Two forward-looking cameras in a drone's nose measure distance as a pair, so their spacing and direction must not change when the plastic nose flexes or warms. We need 60 a year of the piece that ties them together. Take the midpoint between the cameras as datum, seen from the front. The cameras sit at x ±51, and each has a 4 mm square boss, 2 mm long, on its back, with a 1.5 mm lead coming out of the boss's end. Only a bead of silicone, which gives a little, holds each camera in the nose. A larger pilot camera stands between them at x −9, at the same height. Its body is 26 mm square and reaches back through the plane of those bosses. The space below it is free. The only load is the cameras' own weight, 3 g each, under vibration.

The pair needs one stiff link that ignores the nose. A strip of 2 mm 6061 aluminium does that, and it is laser-cut flat, so both camera holes come from one program and no bending can spoil their alignment.

A straight strip would run into the pilot camera. This one drops 21 mm between x −30 and 30. With a width of 10 mm its upper edge is then 16 mm below the cameras' line, 3 mm clear of the pilot camera's body.

The holes are 4.2 mm squares. They stop each camera from turning, and the 0.1 mm a side leaves room for adhesive. The thickness equals the length of the bosses, so only the cameras' leads stand out behind.

CAD program (build123d, mm):

```python
"""Front camera bar."""

from functools import cache
from math import atan2, degrees
from build123d import *

EYE_KEY, CAMERA_BAR, BAR_DIP = 4, (10, 2), (30, 21)      # a square boss clocks each camera in its pair's bar; the front bar dips under the pilot camera
FRONT_EYE = (51, -135, 117)
ADD = Mode.ADD
CUT = Mode.SUBTRACT


def span(size):
    return size if isinstance(size, tuple) else (-size, size)


def pegs(d, z0, z1, at=((0, 0),), mode=ADD):
    add([Solid.make_cylinder(d / 2, z1 - z0, Plane((p[0], p[1], z0))) for p in at], mode=mode)


def holes(d, z0, z1, at=((0, 0),)):
    pegs(d, z0, z1, at, CUT)


def block(x, y, z, r=0, along=Axis.Z, mode=ADD):
    """A block between the given limits, its edges along one axis rounded."""
    (x0, x1), (y0, y1), (z0, z1) = sorted(span(x)), sorted(span(y)), sorted(span(z))
    box = Solid.make_box(x1 - x0, y1 - y0, z1 - z0, Plane((x0, y0, z0)))
    add(box.fillet(r, box.edges().filter_by(along)) if r else box, mode=mode)


def oval(length, width):
    with BuildSketch() as s:
        SlotOverall(length, width)
    return s.sketch


def prism(sketch, z0, z1, plane=Plane.XY, mode=ADD):
    add([Solid.extrude(f, plane.z_dir * (z1 - z0)) for f in (plane.offset(z0) * sketch).faces()], mode=mode)


def band(points, width):
    """A strip with round ends through the points."""
    with BuildSketch() as s:
        for a, b in zip(points, points[1:]):
            run = Vector(b) - Vector(a)
            add(Pos((Vector(a) + Vector(b)) / 2) * Rot(0, 0, degrees(atan2(run.Y, run.X))) * oval(run.length + width, width))
    return s.sketch


FRONT_BAR = [(-FRONT_EYE[0], 0), (-BAR_DIP[0], -BAR_DIP[1]), (BAR_DIP[0], -BAR_DIP[1]), (FRONT_EYE[0], 0)]


def camera_bar(points):
    """Ties a stereo pair together, so that both float in their cover as one"""
    with BuildPart() as p:
        prism(band(points, CAMERA_BAR[0]), 0, CAMERA_BAR[1])
        with Locations(points[0], points[-1]):
            block(EYE_KEY / 2 + 0.1, EYE_KEY / 2 + 0.1, (0, CAMERA_BAR[1]), 0.5, mode=CUT)
        if len(points) == 2:      # only a straight bar has a hole for a lead; this one, of four points, has none
            holes(4, 0, CAMERA_BAR[1])
    return p.part


@cache
def make_front_camera_bar():
    return camera_bar(FRONT_BAR)


result = make_front_camera_bar()
```
